- Inner crosspiece of a lifting linkage. Two are used per jack: one carries the drive screw's bearing, the other its nut. 3,000 a year, one design for both.
- Datum: block centre, x along the screw.
- Two 6.30 mm rods are fixed in it at y = ±16.5, z = 3.6, and must be removable. They may be notched.
- Two more 6.30 mm rods slide through it at y = ±16.5, z = -3.6, over 62 mm, with little play.
- On the x axis it holds either a 12.7 mm bush, 15.9 mm long, or a nut with a 12.76 mm seat, 17.5 mm long, under a 14.5 mm flange.
- Thrust on its face: about 1 kN.
- Link pins of 6.38 mm enter at y = ±30.5 on the y axis.
- Height available: 19 mm.

The two rod pairs decide this block. Their axes are only 7.2 mm apart, which leaves a wall of about 0.9 mm and no room for bushes. The sliding rods therefore run in the block itself: 6061-T6 with 25 µm of hard anodising. Reamed to 6.35 mm, the bores close to about 6.325 mm and leave 0.025 mm of play. The press fits are plugged during coating, and so are the fixed rods' bores, which would otherwise close to about 6.275 mm and refuse their 6.30 mm rods.

It is milled to 17.8 mm square and 61 mm long, with all bores along x cut from one zero so that the rods stay parallel. A single 12.7 mm centre bore takes either the bush or the nut.

Pairs of 4 mm spring pins lock the fixed rods through notches. Their holes stop 8.7 mm down, just above the middle, so they don't break into the sliding bores. The 2.5 mm punch holes behind them are set further inward, at y = ±11.25, and clear those bores too.

The model, in CadQuery:

```python
"""Middle block."""

import cadquery as cq

BORE = 6.35  # every pivot hole and sliding bore, reamed 1/4 inch
PLAY = 0.05
BREAK, BORE_BREAK = 0.3, 0.2  # chamfers of edges and of bores
INNER_Y = 30.5  # ends of the block
PIN_DEPTH = 9.5  # a link pin is pressed to the flat floor of its hole
BLOCK = 17.8  # square
ROD_Y = 16.5
ROD_Z = 3.6
ROD_D = BORE - PLAY  # a push fit in the bores that lock it, which are reamed to this size
LOCK_D = 4
LOCK_X = 3
LOCK_Y = 12.4
LOCK_HOLE = 8.7
PUNCH_D, PUNCH_Y = 2.5, 11.25  # holes from the far face, through which a punch drives the lock pins out
SEAT_D = 12.7  # for the bush in one block and the drive nut in the other

bores = (
    cq.Workplane("YZ")
    .circle(SEAT_D / 2)
    .pushPoints([(-ROD_Y, ROD_Z), (ROD_Y, ROD_Z)])
    .circle(ROD_D / 2)
    .pushPoints([(-ROD_Y, -ROD_Z), (ROD_Y, -ROD_Z)])
    .circle(BORE / 2)
    .extrude(BLOCK, both=True)
)
lock_holes = (
    cq.Workplane("XY", origin=(0, 0, BLOCK / 2))
    .rarray(2 * LOCK_X, 2 * LOCK_Y, 2, 2)
    .circle(LOCK_D / 2)
    .extrude(-LOCK_HOLE)
)
block = cq.Workplane("XY").box(BLOCK, 2 * INNER_Y, BLOCK).edges().chamfer(BREAK).cut(bores).cut(lock_holes)

for side in (-1, 1):
    pin_hole = cq.Workplane("XZ", origin=(0, side * INNER_Y, 0)).circle(BORE / 2).extrude(side * PIN_DEPTH)
    block = block.cut(pin_hole)

block = block.faces("<X or >X or <Y or >Y or >Z").edges("%CIRCLE").chamfer(BORE_BREAK)

punch_holes = (
    cq.Workplane("XY", origin=(0, 0, -BLOCK / 2))
    .rarray(2 * LOCK_X, 2 * PUNCH_Y, 2, 2)
    .circle(PUNCH_D / 2)
    .extrude(BLOCK - LOCK_HOLE)
)

result = block.cut(punch_holes)
```
